Beside a router's right-hand frame member, a small cable chain rolls back and forth and needs a floor to lie on. The member is 40 mm high, stands on the bench, and has a slot for M3 nuts in its outer face, 30 mm up. The chain is 21 mm wide. Its centreline is 24.5 mm out from that face, and its underside must lie 7 mm above the bench. Its fixed end has two M3 holes, at 0 and 10 mm along; from there the lower run stretches back to about 205 mm at most. A bracket on the frame begins at 190 mm. Leads up to 4 mm thick lie on the bench underneath, with their centres 7, 19 and 30 mm out from the member's face. The load is only the weight of chain and leads, a few newtons. 20 a year.

A floor fixed to a wall is an L, and L-shaped aluminium is sold by the metre. I take 35 x 35 x 2 mm angle, saw it to 200 mm and drill four holes. Nothing needs bending or printing.

The size fits both ways. With the chain's floor 7 mm up, the angle's underside is at 5 mm and clears the 4 mm leads by 1 mm; its upright leg then ends level with the member's top. The flat leg reaches 35 mm out, exactly to the chain's outer edge. The nuts of the chain's two screws hang 2.4 mm below the angle, too low for a 4 mm lead to pass under. They sit between the leads at 19 and 30 mm, and even across their corners keep 0.3 mm from the nearer one, so the leads must be laid straight there.

Two M3 screws, 140 mm apart, hold the upright leg to the slot. The tray starts 12 mm ahead of the chain's first hole and stops at 188 mm, just before the bracket. At full stretch the chain's last 17 mm hang free, which so light a chain can do.

The part in CadQuery (millimetres):

```python
"""Chain tray."""

import cadquery as cq

CELL = 20
HALF = CELL / 2
SIDE_H = 2 * CELL
CROSS_L = 400
SIDE_X = CROSS_L / 2 + HALF
SLOT_Z = (HALF, SIDE_H - HALF)
M3_HOLE = 3.4
CHAIN_X = 244.5
END_SCREW = 10
FIXED_END_Y = 0
TRAY_W, TRAY_T, TRAY_Y = 35, 2, (-12, 188)
TRAY_SCREWS_Y = (20, 160)
TRAY_Z = SIDE_H - TRAY_W


def make_chain_tray():
    """Aluminium angle, with its corner on the y axis: the chain lies on it, and the fixed leads run under it."""
    tray = (
        cq.Workplane("XZ", origin=(0, TRAY_Y[1], 0))
        .polyline([
            (0, 0),
            (TRAY_W, 0),
            (TRAY_W, TRAY_T),
            (TRAY_T, TRAY_T),
            (TRAY_T, TRAY_W),
            (0, TRAY_W),
        ])
        .close()
        .extrude(TRAY_Y[1] - TRAY_Y[0])
    )
    side_holes = (
        cq.Workplane("YZ")
        .pushPoints([(y, SLOT_Z[1] - TRAY_Z) for y in TRAY_SCREWS_Y])
        .circle(M3_HOLE / 2)
        .extrude(TRAY_T)
    )
    floor_holes = (
        cq.Workplane("XY")
        .pushPoints([(CHAIN_X - SIDE_X - HALF, FIXED_END_Y + y) for y in (0, END_SCREW)])
        .circle(M3_HOLE / 2)
        .extrude(TRAY_T)
    )
    return tray.cut(side_holes).cut(floor_holes)


result = make_chain_tray()
```
